One spring has to serve two detents in a folding corkscrew. Datum: the knife's pivot; distances run tailward, then up or down.

- Knife hub at the datum: 4.1 mm radius, flats at 3.5 mm. Press on it from above with about 60 N, on a face rising 30° toward the head. The open blade butts on your end, 4.1 mm past the pivot along that slope.
- Worm hub at 21, 2.5 up: same radius and flats. Press from below with about 90 N, on a face sloping 5.5° down toward the tail.
- The slot is 4.1 mm wide, its walls 7.1 mm over the outside. They have notches 2.7 mm wide at 6.5, 1.2 up, along the 30° face.
- The handle's floor at 65 is 9.9 mm down.

The worm's coil, 8.2 mm across, lies above you from 19 mm beyond its pivot. Both hubs may turn at once. Wet; 5,000 bottles; 300,000 a year.

A single strip can run from the floor, under the worm's hub and up over the knife's. I use hard 301 stainless, 1.5 mm thick and 3.9 mm wide, blanked along the grain, bent and stress-relieved.

The foot stands on the floor 65 mm back, which gives a long, soft arm that passes below the coil. A straight seat lies along the worm's flat, and a pad at 30° lies on the knife's. The bends have 6 mm inside radii, four thicknesses, because hard strip cracks on tighter ones.

The program draws the strip as it sits, under load. Made to that shape, it would press on neither hub. So the bends at the seat's two ends, which sit at 4.5° (tail) and 5.5° (head), are made at 9.5° each, measured on the free strip after stress relief. The extra 5° and 4°, `OVERBEND` in the program, put the strip about 1.9 mm too high at the worm's hub; at some 49 N/mm, that gives the 90 N there and the 60 N on the knife's.

Two lugs, 2.4 mm wide and 7.1 mm across, sit in the wall notches. They stop the strip from sliding and pass the blade's push to the walls.

Each hub's round moves the strip 0.6 mm, the worm's down and the knife's up. The strain is then an estimated 0.57% with the worm turning, and 0.68% with both hubs between flats. That is close to a permanent set, so it needs a test.

CAD program (FreeCAD, mm):

```python
"""Back spring."""

import math

import FreeCAD as App
import Part
from FreeCAD import Vector

WORM_PIVOT = Vector(-21, 0, 2.5)
CAM_FLAT = 3.5
HANDLE_T = 1.5
SLOT_W = 4.1
HEAD_W = SLOT_W + 2 * HANDLE_T
WORM_TILT = 5.5
SPRING_T, SPRING_W, SPRING_R = 1.5, 3.9, 6
FOOT, SEAT, PAD_SLOPE, PAD_END = Vector(-65, 0, -9.1), (-5.5, 3), 30, 4.1
LUG_AT = -5
LUG_W = 2.4


def tilted(along, up, angle):
    c, s = math.cos(math.radians(angle)), math.sin(math.radians(angle))
    return Vector(along * c - up * s, 0, along * s + up * c)


def spring_line():
    """Corners of the strip's middle as it sits: from its foot on the handle's floor, under the worm's shank, to its pad on the knife's hub."""
    middle = CAM_FLAT + SPRING_T / 2
    seat = [WORM_PIVOT + tilted(along, -middle, WORM_TILT) for along in SEAT]
    end = tilted(PAD_END, middle, PAD_SLOPE)
    bend = Vector(end.x - (end.z - seat[1].z) / math.tan(math.radians(PAD_SLOPE)), 0, seat[1].z)
    return [FOOT, *seat, bend, end]


def strip_sides():
    """Points along the strip's upper and lower sides: its ends, and the start, middle and end of each bend."""
    line = spring_line()
    headings = [(b - a).normalize() for a, b in zip(line, line[1:])]
    radius = SPRING_R + SPRING_T / 2
    stations = [(line[0], headings[0])]
    for corner, before, after in zip(line[1:], headings, headings[1:]):
        half = before.getAngle(after) / 2
        reach = radius * math.tan(half)
        inward = (after - before).normalize()
        stations += [
            (corner - before * reach, before),
            (corner + inward * (radius / math.cos(half) - radius), (before + after).normalize()),
            (corner + after * reach, after),
        ]
    stations.append((line[-1], headings[-1]))
    return [
        [p + Vector(-h.z, 0, h.x) * side for p, h in stations]
        for side in (SPRING_T / 2, -SPRING_T / 2)
    ]


def draw_side(points):
    curves = []
    last = points[0]
    for start, middle, end in zip(points[1::3], points[2::3], points[3::3]):
        curves += [Part.LineSegment(last, start), Part.Arc(start, middle, end)]
        last = end
    return curves + [Part.LineSegment(last, points[-1])]


upper, lower = strip_sides()
profile = draw_side(upper)
profile.append(Part.LineSegment(upper[-1], lower[-1]))
profile += draw_side(lower[::-1])
profile.append(Part.LineSegment(lower[0], upper[0]))
wire = Part.Wire([curve.toShape() for curve in profile])
spring = Part.Face(wire).extrude(Vector(0, SPRING_W, 0))
spring.translate(Vector(0, -SPRING_W / 2, 0))

# two lugs anchor it in the head's walls
lugs = Part.makeBox(LUG_W, HEAD_W, SPRING_T, Vector(LUG_AT - LUG_W / 2, -HEAD_W / 2, CAM_FLAT))
upright = [e for e in lugs.Edges if abs(e.tangentAt(e.FirstParameter).z) > 0.9]
lugs = lugs.makeFillet(SPRING_T / 2, upright)
lugs.rotate(Vector(0, 0, 0), Vector(0, 1, 0), -PAD_SLOPE)

result = spring.fuse(lugs).removeSplitter()
Part.show(result)
```
